Two 2 mm aluminium decks in a drone's frame must be held exactly 32 mm apart, the height of the arm roots clamped between them. Eight of these distance pieces do it, 480 a year, each between a pair of 4.5 mm holes that lie in line. M4 x 10 screws enter from both ends through 2 to 5 mm of stacked sheet. Four of the eight also carry the battery and payload, 11 kg in all, which at 2 g pulls each with 54 N.

Length is what matters here: a piece that is too short or too long would bend the decks against the arm roots. So it is turned from 8 mm bright 6061 bar and faced to 32 mm, with no work on the outside. Round bar of 8 mm leaves 2 mm of wall round an M4 thread and covers the 4.5 mm hole in the deck.

A 3.3 mm hole runs right through, and each end is tapped 11 mm deep. The screws reach at most 8 mm in, so none bottoms before it clamps. With the thinnest stack they hold 8 mm of thread and with the thickest 5 mm, plenty for 54 N. Chamfers of 0.3 mm keep a burr from standing under the deck. Both ends are alike, so it can't be fitted wrongly. It is anodised.

CAD program (build123d, mm):

```python
"""Spacer."""

from build123d import *

BLOCK_H = 32
SPACER_D = 8
SPACER_TAP = 11
SPACER_EDGE = 0.3
ADD = Mode.ADD
CUT = Mode.SUBTRACT


def rods(d, places, start, end, mode=ADD, axis="Z"):
    """Cylinders along an axis; places are on the other two axes, in the order x, y, z."""
    middle, k = (start + end) / 2, "XYZ".index(axis)
    with Locations(*[(*p[:k], middle, *p[k:]) for p in places]):
        Cylinder(d / 2, abs(end - start), rotation=((0, 90, 0), (90, 0, 0), (0, 0, 0))[k], mode=mode)


def bores(d, places, start, end, axis="Z"):
    rods(d, places, start, end, CUT, axis)


ORIGIN = [(0, 0)]

with BuildPart() as spacer:
    rods(SPACER_D, ORIGIN, 0, BLOCK_H)
    chamfer(spacer.edges().filter_by(GeomType.CIRCLE), SPACER_EDGE)
    bores(4, ORIGIN, 0, SPACER_TAP)
    bores(4, ORIGIN, BLOCK_H - SPACER_TAP, BLOCK_H)
    bores(3.3, ORIGIN, 0, BLOCK_H)

result = spacer.part
```
